Holds a drone's removable landing leg under its plastic frame. 40,000 a year. Datum: where the leg's axis meets the frame's flat underside. The axis leans 26 degrees from upright, foot outward.

- The frame has M3 threads 26.7 mm inboard at ±15 mm fore and aft, and 17.7 mm inboard at ±26 mm. Its underside reaches 18 mm outboard.
- The frame is hollow above: 28 mm high at the datum, its outer wall 16 mm outboard at the underside and 2.6 mm outboard at 27 mm up. An inner wall stands 25 mm inboard.
- From 13 mm inboard outward, the frame's underside is 34 mm wide fore and aft, with 16 mm outer corners. Inside, it is 29.6 mm wide at the underside and 28.6 mm at 27 mm up.
- The leg's plug is 21.92 mm in diameter and enters 48 mm. Its shoulder stops 34.6 mm below the datum along the axis.
- A fore-and-aft slot in the plug's end, 4.1 mm wide, must find a 4 mm cross pin 10.4 mm above the datum.
- A hand nut, M30 x 1.5, pulls the plug home over the lowest 9 mm.
- Hard landing: 140 N upward, 117 mm outboard. Wet grass and grit.

A 140 N landing load so far outboard tries to lever the socket off the frame. About the frame's outer edge the inner screws see 140 x 99 / 45 = 308 N, or 154 N each. That suits a metal flange that spreads the load over plastic.

I die-cast it in A380 along the leg's axis, so barrel and flange come from one pull. Only what must fit is machined: the 22 mm bore, the M30 x 1.5 thread with its relief groove, four 3.4 mm screw holes and the pin's hole. Cast solid, it would be a lump 26 to 31 mm thick beside a 4 mm flange, which shrinks porous just where the barrel's thin wall is left. So a core from the mouth, 21.4 mm in diameter there and 20.4 mm at the top, forms the bore and leaves 0.3 to 0.8 mm a side to machine.

The flange is 4 mm thick and follows the frame's outline to its outer edge, which keeps the lever on the screws short. The barrel carries on above it into the hollow frame, so the plug is guided over its full 48 mm with 0.08 mm of play. The wall is thinnest at about 1.9 mm, at the top, beyond the plug's end. Under the relief groove 2.9 mm is left.

CAD program (CadQuery, mm):

```python
"""Leg socket. z runs up the leg's axis from the skid at its foot, x outboard; the datum is at z = 267.6.

LEG_SCREWS and LEG_PLATE count from the drone's middle, in the plane of the frame's underside.
"""

import math
import cadquery as cq

ARM_Z = 272
SKID_X = 190
SKID_Z = 12.5
LEG_LEAN = 26
RELIEF = 3
CLEAR = {2: 2.4, 2.2: 2.6, 2.5: 2.9, 2.9: 3.3, 3: 3.4, 4: 4.5}
PIN_PRESS = 0.01
DECK_RIM = -19
BULGE_HALF = 17
LEG_SCREWS = [(46, 15), (46, -15), (55, 26), (55, -26)]
PIN_D = 4
STRUT_D = 22
LEG_THREAD = 30
LEG_MOUTH = 233
LEG_THREAD_TO = 242
LEG_PIN = 278
BARREL_TOP = 291
LEG_PLATE_T = 4
# corners (x, y, radius)
LEG_PLATE = [(40, -31, 3), (59.5, -31, 3), (59.5, -BULGE_HALF, 2), (91, -BULGE_HALF, 16), (91, BULGE_HALF, 16), (59.5, BULGE_HALF, 2), (59.5, 31, 3), (40, 31, 3)]

# the frame's rim, seen from a leg
LEG_SEAT = cq.Location((0, 0, 0), (0, 1, 0), LEG_LEAN) * cq.Location((-SKID_X, 0, ARM_Z + DECK_RIM - SKID_Z))
LEG_SHOULDER = LEG_THREAD_TO + RELIEF

seat = cq.Workplane(cq.Plane(LEG_SEAT))

# threaded nose with its relief, cut off just under the seat
socket = (
    cq.Workplane("XZ")
    .polyline([
        (0, LEG_MOUTH),
        (LEG_THREAD / 2 - 1, LEG_MOUTH),
        (LEG_THREAD / 2, LEG_MOUTH + 1),
        (LEG_THREAD / 2, LEG_THREAD_TO),
        (LEG_THREAD / 2 - 1.1, LEG_THREAD_TO),
        (LEG_THREAD / 2 - 1.1, LEG_SHOULDER),
        (LEG_THREAD / 2 + 0.4, LEG_SHOULDER),
        (LEG_THREAD / 2 + 0.8, 276),
        (0, 276),
    ])
    .close()
    .revolve(360, (0, 0, 0), (0, 1, 0))
    .cut(seat.workplane(offset=-1).rect(250, 250).extrude(60))
)

# plate on the seat, its sides parallel to the leg's axis
outline = cq.Sketch().polygon([(x, y) for x, y, _ in LEG_PLATE + LEG_PLATE[:1]])
for x, y, radius in LEG_PLATE:
    outline = outline.vertices(cq.selectors.NearestToPointSelector((x, y, 0))).fillet(radius).reset()
down = -LEG_PLATE_T / math.cos(math.radians(LEG_LEAN))
plate = cq.Solid.extrudeLinear(outline.faces().val().moved(LEG_SEAT), cq.Vector(0, 0, down))
socket = socket.union(cq.Workplane(obj=plate))

# barrel
barrel_tip = 26.6 / 2 - (BARREL_TOP - 255) * math.tan(math.radians(0.7))
barrel = (
    cq.Workplane("XZ")
    .polyline([(0, 255), (26.6 / 2, 255), (barrel_tip, BARREL_TOP), (0, BARREL_TOP)])
    .close()
    .revolve(360, (0, 0, 0), (0, 1, 0))
)
socket = socket.union(barrel)

# strut bore
strut = (
    cq.Workplane("XZ")
    .polyline([
        (0, LEG_MOUTH),
        (STRUT_D / 2 + 0.5, LEG_MOUTH),
        (STRUT_D / 2, LEG_MOUTH + 0.5),
        (STRUT_D / 2, BARREL_TOP),
        (0, BARREL_TOP),
    ])
    .close()
    .revolve(360, (0, 0, 0), (0, 1, 0))
)
socket = socket.cut(strut)

# screw and pin holes
screws = seat.pushPoints(LEG_SCREWS).circle(CLEAR[3] / 2).extrude(-LEG_PLATE_T)
pin = cq.Workplane("XZ").center(0, LEG_PIN).circle((PIN_D - PIN_PRESS) / 2).extrude(15, both=True)
socket = socket.cut(screws).cut(pin)

result = socket
```
